- Job: hold the inner end of a wall pivot in a folding TV arm.
- Datum: the upright pivot axis, 20 mm in front of the wall.
- An 8 mm bolt passes through. A bush flange 19 mm across turns on one face; disc springs 18 mm across and a nut press on the other with 1.4 kN.
- It is carried by an upright steel plate, 6.35 mm thick, whose front face is 10.5 mm behind the axis. The plate has a notch 30 mm wide with 4 mm radii in its floor corners; the lug lies on that floor.
- Loads: 1.2 kN sideways from the bolt, and up to 400 N along it.
- 60,000 a year, indoors.

This is a short cantilever that also serves as a thrust face. A flat blank of 3.42 mm S355 does both, cut in a compound die and welded to the notch floor.

It is 22 mm wide, which fits the flat between the floor's radii and supports the whole 19 mm flange. The front is a half circle about the bolt, leaving 6.8 mm of metal round the 8.4 mm hole. The tail runs 19 mm back from the axis, right across the plate and 2 mm beyond, so there is an edge to weld on both sides. At the front the disc springs come within 1.5 mm of the plate, and a bead across the middle would foul them: the 3 mm fillet there goes only on the outer 4 mm at each edge of the lug. The tail stops 1 mm short of the wall.

Even if one lug takes the full 400 N, the bending at the plate's face is 400 x 10.5 = 4.2 N m, or about 98 MPa. The blank is tumbled to take off the burr, and coated after welding.

The part in CadQuery (millimetres):

```python
"""Lug."""

import cadquery as cq

HEAVY = 3.42
CORNER = 2
PIVOT_HOLE = 8.4
PIVOT_X = 20
LUG_W = 22

# Its tail is welded to the floor of the notch in the upright plate
lug = (
    cq.Workplane("XY")
    .moveTo(0, -LUG_W / 2)
    .threePointArc((LUG_W / 2, 0), (0, LUG_W / 2))
    .lineTo(1 - PIVOT_X, LUG_W / 2)
    .lineTo(1 - PIVOT_X, -LUG_W / 2)
    .close()
    .extrude(-HEAVY)
    .edges("|Z and <X")
    .fillet(CORNER)
    .faces(">Z")
    .workplane(origin=(0, 0, 0))
    .hole(PIVOT_HOLE)
)

result = lug
```
